Two joints of a painting robot are driven by a servo motor through a toothed belt. This part fixes the motor and lets a fitter tension the belt. Origin on the motor's axis at mid adjustment; −x points to the driven pulley.
- Motor: 80 mm square face, 70 mm pilot, four M5 clearance holes on 90 mm at 45°, screws entering from the motor's side.
- Support: four M5 threads at x = −24 and 10, y = ±50, all on one plane. Their screws have 10 mm washers.
- The motor must move at least 1 mm each way along x.
- A flanged pulley 55 mm across is already on the shaft when this part goes on over it.
- Belt pull from torque: 94 N continuous, plus preload.
- It also earths the support through the motor's case, which a core in the motor's cable earths.
- 400 a year.

The job is flat, so the part is a plate: 8 mm 6061-T6, 84 × 116 mm, laser cut with its slots. The pilot bore and threads are then machined, since a laser edge is too rough to centre a motor.

The 70 mm bore goes right through, so the plate passes over the 55 mm pulley. Four M5 threads at 45° take the motor's screws over the full 8 mm.

The support screws sit in slots 5.5 mm wide with 3 mm between end centres, which gives 1.5 mm of travel each way. At y = ±50 their washers clear the motor's side by 5 mm, so they can be loosened with the motor in place.

The plate stays bare. Paint or anodising would break the earth path between motor and support.

The part in CadQuery (millimetres):

```python
"""Motor plate 750."""

import cadquery as cq

LEAD = 0.5  # lead-in chamfers
CLEAR = {3: 3.4, 4: 4.5, 5: 5.5, 6: 6.6}
pilot, pcd = 70, 90
t, length, width, m = 8, 84, 116, 5  # -x is toward the driven pulley
slots = [(x, y) for x in (-24, 10) for y in (-50, 50)]
SLIDE, PLATE_R = 3, 6  # belt adjustment; corners

plate = (
    cq.Workplane("XY")
    .box(length, width, t, centered=(True, True, False))
    .edges("|Z")
    .fillet(PLATE_R)
)

# pilot bore, with its lead-in on the motor's side
mount = (
    plate.faces(">Z")
    .workplane(origin=(0, 0, t))
    .hole(pilot)
    .faces("<Z")
    .edges(cq.selectors.RadiusNthSelector(-1))
    .chamfer(LEAD)
)

slot_cutter = (
    cq.Workplane("XY")
    .pushPoints(slots)
    .slot2D(SLIDE + CLEAR[m], CLEAR[m])
    .extrude(t)
)
tapped = (
    cq.Workplane("XY")
    .polarArray(pcd / 2, 45, 360, 4)
    .circle(m / 2)
    .extrude(t)
)

result = mount.cut(slot_cutter).cut(tapped)
```
